Cross-arms hang under a horizontal beam and are shifted along it by hand to suit the sheet being lifted. This part connects the two. The beam is stock square tube, 80 mm outside with 12 mm corner radii, powder coated. The arm is 50 mm square tube that crosses below the beam at right angles, its middle under the beam's centre line.

The arm pulls down with 1.84 kN, and with twice that in the proof test. It must never drop off, even if nobody has tightened anything. Once the arms are on the beam, an M12 stop screw goes into its rear face 20 mm from each end; the screw's head stands 12 mm proud. A star knob with an M10 × 18 mm stud presses on the beam's front face to stop the arm sliding. It runs in a DIN 929 weld nut, 8 mm high, with a 12.4 mm pilot. Eight per lifter, 800 a year.

A closed ring can leave the beam only over its ends, and there the stop screws' heads hold it, whatever the knob does. So I saw a slice from square tube. Stock 90 × 90 × 3.6 in S355 is 82.8 mm inside. Its 2.8 mm of play takes up the scatter of both tubes and their coats; 90 × 5 would leave none.

Strength does not decide the wall: 1.84 kN over two side walls of 60 × 3.6 mm is 4 MPa. The top wall is worse off, as it bends over the edges of the beam's flat, which begin 12 mm in from its sides. With all the play on one side, the lever to the middle of the side wall is 12 + 2.8 + 1.8 = 16.6 mm, and 920 N × 16.6 mm over 60 × 3.6² / 6 = 130 mm³ is 118 MPa. The proof test doubles that to 236 MPa, still below the 355 MPa at which S355 yields. The 60 mm length leaves 5 mm on each side of the 50 mm arm for a fillet weld.

A 12.5 mm hole in the middle of the front wall centres the weld nut. With all the play on that side, the stud needs 3.6 + 2.8 + 8 = 14.4 mm of its 18. The tube's own seam is turned to the bottom, away from the face that rests on the beam, and filed flush.

The part in CadQuery (millimetres):

```python
"""Sleeve."""

import cadquery as cq

SLEEVE_W, SLEEVE_H, SLEEVE_WALL = 90, 90, 3.6  # hollow section, with corners of twice the wall
SLEEVE_LENGTH = 60
WELD_NUT_PILOT = 12.5

inside = (
    cq.Workplane("XY")
    .box(SLEEVE_LENGTH, SLEEVE_W - 2 * SLEEVE_WALL, SLEEVE_H - 2 * SLEEVE_WALL)
    .edges("|X")
    .fillet(SLEEVE_WALL)
)
pilot = cq.Workplane("XZ").circle(WELD_NUT_PILOT / 2).extrude(SLEEVE_W / 2)

sleeve = (
    cq.Workplane("XY")
    .box(SLEEVE_LENGTH, SLEEVE_W, SLEEVE_H)
    .edges("|X")
    .fillet(2 * SLEEVE_WALL)
    .cut(inside)
    .cut(pilot)
)

result = sleeve
```
